- Body of a rolling camera fork: it joins the roll shaft to two side cheeks and houses the tilt motor.
- Datum: where tilt and roll axes cross. The camera drum turns there, 80 mm across and 49 mm wide.
- Roll shaft's flange: 43.94 mm across, its face 84 mm behind the datum, with four M3 screws on a 34 mm circle and a 12 mm cable bore.
- Cheeks lie against both flanks, 25 mm from the middle. M3 screws 80 and 45 mm behind the datum, 3 mm dowels 63 mm behind, all 22.8 mm above and below the axis.
- Motor: 16 mm across, 47 mm long, lying crosswise 62.6 mm behind the datum. Cables pass beside it to the right cheek.
- An 8 × 3 mm magnet faces rearward, 31 mm above the axis.
- It bears the camera drum and up to 1 kg more. Sealed, 1 bar inside.
- Keep within 55 mm of the roll axis. Yearly need: 200.

I mill this from solid 6061: most of its faces are joints or clearances, and 200 a year won't carry a casting tool.

The front is hollowed to 41 mm radius, which gives the drum 1 mm all round. Behind it a room of 26 × 26 mm runs right through from flank to flank, large enough for the 16 mm motor with cables beside it. It leaves 7 mm of wall towards the drum. Each flank has a cord groove round the opening, which seals the joint to the cheek. Both cheeks have a window there, for the motor and the cables, so their outer covers close the room.

At the rear, a 44 mm seat 3 mm deep centres the shaft's flange, with an O-ring groove round the 12 mm bore. Ten millimetres of wall behind the seat take the M3 threads. Dowels are to place the cheeks, so that their bearings line up and the screws only clamp. The cheeks' holes for them are still too loose for that: at 3.1 mm they let either bearing sit almost 0.15 mm too high or too low. They must be reamed to 3.02 mm instead.

Top and bottom are cut into fins, with gaps of 3.3 mm, stepped down towards the flanks to a rounded outline. They also take out weight.

The model, in FreeCAD:

```python
"""Fork base. Finned block between the cheeks, drawn about the tilt axis; the tilt motor lies across it."""

from math import cos, radians, sin, sqrt
import FreeCAD as App
import Part
from FreeCAD import Vector

PITCH = {2: 0.4, 2.5: 0.45, 3: 0.5, 4: 0.7, 5: 0.8, 6: 1, 8: 1.25, 12: 1.5}
GROOVE_W = 2.1
GROOVE_DEPTH = 1.15
LEAD_IN = 0.5
PRESS = 0.03
TILT_X = 291
INDEX_Z = 31
SPINDLE_BORE = 12
SPINDLE_PCD = 34
SPINDLE_SEAL_D = 17.5
MAGNET_D = 8
MAGNET_T = 3
FORK_REAR = 204
FORK_Y = 25
FORK_Z = 41
FORK_SEAT = 3
FINS, FIN_ROOT, FIN_GAP = ((7, 41), (13, 39), (19, 36), (25, 32)), 29, 3.3
CHEEK_Z = 27
CHEEK_SCREWS, CHEEK_SCREW_Z, CHEEK_FIX_X, CHEEK_DOWEL_X = (211, 281, 312), 22.8, 246, 228
DRUM_R = 40
AFT = (-1, 0, 0)
SIDES = (1, -1)  # left, right


def circle_of(pcd, count, start=45):
    return [(pcd / 2 * cos(radians(start + 360 * k / count)), pcd / 2 * sin(radians(start + 360 * k / count))) for k in range(count)]


def rounded(room, radius, grow, y0, y1):
    """A block across the fork from y0 to y1, its sides moved outward by grow, with round corners."""
    x0, x1, half = room
    box = Part.makeBox(x1 - x0 + 2 * grow, y1 - y0, 2 * (half + grow), Vector(x0 - grow, y0, -half - grow))
    corners = [e for e in box.Edges if e.BoundBox.XLength < 0.01 and e.BoundBox.ZLength < 0.01]
    return box.makeFillet(radius + grow, corners)


def seal_groove(s, room, radius, grow):
    """Groove in the left or right flank, its middle line grown from the room."""
    y0, y1 = sorted((s * FORK_Y, s * (FORK_Y - GROOVE_DEPTH)))
    outer = rounded(room, radius, grow + GROOVE_W / 2, y0, y1)
    return [outer.cut(rounded(room, radius, grow - GROOVE_W / 2, y0, y1))]


def ring_groove(x, d):
    base, axis = Vector(x, 0, 0), Vector(1, 0, 0)
    outer = Part.makeCylinder((d + GROOVE_W) / 2, GROOVE_DEPTH, base, axis)
    return [outer.cut(Part.makeCylinder((d - GROOVE_W) / 2, GROOVE_DEPTH, base, axis))]


def drill(points, out, d, depth):
    """Holes into a face whose outward normal is out."""
    return [Part.makeCylinder(d / 2, depth, Vector(*p), Vector(*out) * -1) for p in points]


def sink(points, out, top, d):
    """A 90 degree countersink from diameter top down to d."""
    return [Part.makeCone(top / 2, d / 2, (top - d) / 2, Vector(*p), Vector(*out) * -1) for p in points]


def tap(points, out, m, depth):
    """Blind threads, with the tap drill's run-out under them."""
    pitch = PITCH[m]
    return drill(points, out, m, depth) + drill(points, out, round(m - pitch + 0.01, 1), depth + 2 * pitch)


def seat(points, out, d, depth):
    """A bore with its lead-in."""
    return drill(points, out, d, depth) + sink(points, out, d + 2 * LEAD_IN, d)


FORK_ROOM = (217 - TILT_X, 243 - TILT_X, 13)  # x from, x to, half height

rear, room = FORK_REAR - TILT_X, DRUM_R + 1
horn = -sqrt(room**2 - CHEEK_Z**2) - 1


def bar(w, h, y, z):
    """A cutter along the fins, centred on y and z."""
    return Part.makeBox(-rear, w, h, Vector(rear, y - w / 2, z - h / 2))


side = [(rear, FORK_Z), (horn - FORK_Z + CHEEK_Z, FORK_Z), (horn, CHEEK_Z)]
side += [(x, -z) for x, z in side[::-1]]
profile = Part.makePolygon([Vector(x, -FORK_Y, z) for x, z in side + side[:1]])
part = Part.Face(profile).extrude(Vector(0, 2 * FORK_Y, 0))

cuts = [Part.makeCylinder(room, 2 * FORK_Y + 2, Vector(0, -FORK_Y - 1, 0), Vector(0, 1, 0))]
for (y0, _), (y1, top) in zip(FINS, FINS[1:]):
    for s in SIDES:
        for k in SIDES:
            cuts.append(bar(y1 - y0, 20, s * (y0 + y1) / 2, k * (top + 10)))
            cuts.append(bar(FIN_GAP, 20, s * (y0 + FIN_GAP / 2), k * (FIN_ROOT + 10)))
cuts.append(rounded(FORK_ROOM, 6.5, 0, -FORK_Y, FORK_Y))
for s in SIDES:
    cuts += seal_groove(s, FORK_ROOM, 6.5, 2.3)
    cuts += tap([(x - TILT_X, s * FORK_Y, k * CHEEK_SCREW_Z) for x in (CHEEK_SCREWS[0], CHEEK_FIX_X) for k in SIDES], (0, s, 0), 3, 8.5)
    cuts += drill([(CHEEK_DOWEL_X - TILT_X, s * FORK_Y, k * CHEEK_SCREW_Z) for k in SIDES], (0, s, 0), 3 - PRESS, 8)
cuts += seat([(rear, 0, 0)], AFT, 44, FORK_SEAT)
cuts += drill([(rear, 0, 0)], AFT, SPINDLE_BORE, FORK_ROOM[0] - rear + 2)
cuts += ring_groove(rear + FORK_SEAT, SPINDLE_SEAL_D)
cuts += drill([(rear, 0, INDEX_Z)], AFT, MAGNET_D + 0.1, MAGNET_T + 0.3)  # the roll's index magnet, potted over
cuts += tap([(rear + FORK_SEAT, y, z) for y, z in circle_of(SPINDLE_PCD, 4)], AFT, 3, 7)

for tool in cuts:
    part = part.cut(tool)

result = part.removeSplitter()
Part.show(result)
```
